- End fitting that joins a push-pull cable's conduit to a swivelling guide at a brace's hip.
- Datum: the outer face of the guide's lock nut, measured toward the conduit.
- The guide ends in an M8 × 1 male thread that stands 9.4 mm beyond the nut.
- Inside slides a 5 mm rod, which reaches up to 15.3 mm at one end of the stride. The cable's 4.8 mm core follows it.
- Conduit: 10 mm outside diameter. It must be held for good by the cable's maker with his usual tools.
- Load: 770 N along the axis, in push and pull, at every stride.
- The core must not buckle between rod and conduit.
- Over clothes, some sweat. Make 60 a year.

Everything here is round and in line, so the ferrule is turned from bar. 6061 is soft enough to crimp onto the conduit, and is anodised against sweat.

It is 13 mm in diameter and 32 mm long. One end is tapped M8 × 1 for 12 mm, which takes the guide's 9.4 mm and leaves 2.6 mm for adjustment. The other end has a 10.2 mm socket, 12 mm deep, for the conduit. A socket of 10 mm would be no wider than the conduit, which would have no room to slide in; the extra 0.2 mm lets it in, and the crimp closes the gap. The wall of 1.4 mm can be crimped, and at 770 N sees 15 MPa (51 mm²).

Between the two, the bore narrows to 5.3 mm. The rod enters this way by about 1 mm at the end of its stroke, so it needs 0.15 mm clearance on each side. The same close way supports the core when it pushes. A plain bore at the thread's 7 mm core size would leave the core 1.1 mm on each side to bow into.

The model, in FreeCAD:

```python
"""Ferrule."""

from math import radians, tan

import FreeCAD as App
import Part
from FreeCAD import Vector

SLIP = 0.3
EDGE = 0.4
ROD_D = 5
FITTING_D = 8
FITTING_PITCH = 1
FERRULE_D, FERRULE_L, FERRULE_TAP, FERRULE_SOCKET, CONDUIT_D = 13, 32, 12, 12, 10
CONDUIT_PLAY = 0.2  # on the diameter: lets the conduit slide in, and is closed by the crimp


def half(*corners):
    """The half section of a round piece from (diameter, z) corners; a third number chamfers that corner."""
    points = []
    for before, here, after in zip(corners[-1:] + corners, corners, corners[1:] + corners[:1]):
        p = Vector(here[0] / 2, 0, here[1])
        if len(here) > 2:
            points += [p + (Vector(q[0] / 2, 0, q[1]) - p).normalize() * here[2] for q in (before, after)]
        else:
            points.append(p)
    return Part.Face(Part.makePolygon(points + points[:1]))


def point(diameter):
    """The height of a drill's point."""
    return diameter / 2 / tan(radians(59))


core, floor, way, tap_end = FITTING_D - FITTING_PITCH, FERRULE_L - FERRULE_SOCKET, ROD_D + SLIP, FERRULE_TAP + 2 * FITTING_PITCH
socket = CONDUIT_D + CONDUIT_PLAY

# The cable's maker crimps it on the conduit; drawn before crimping
profile = half((FITTING_D, 0), (FERRULE_D, 0, EDGE), (FERRULE_D, FERRULE_L, 1), (socket, FERRULE_L), (socket, floor), (way, floor),
               (way, tap_end + point(core - way)), (core, tap_end), (core, FERRULE_TAP), (FITTING_D, FERRULE_TAP))
ferrule = profile.revolve(Vector(0, 0, 0), Vector(0, 0, 1), 360)

result = ferrule
Part.show(result)
```
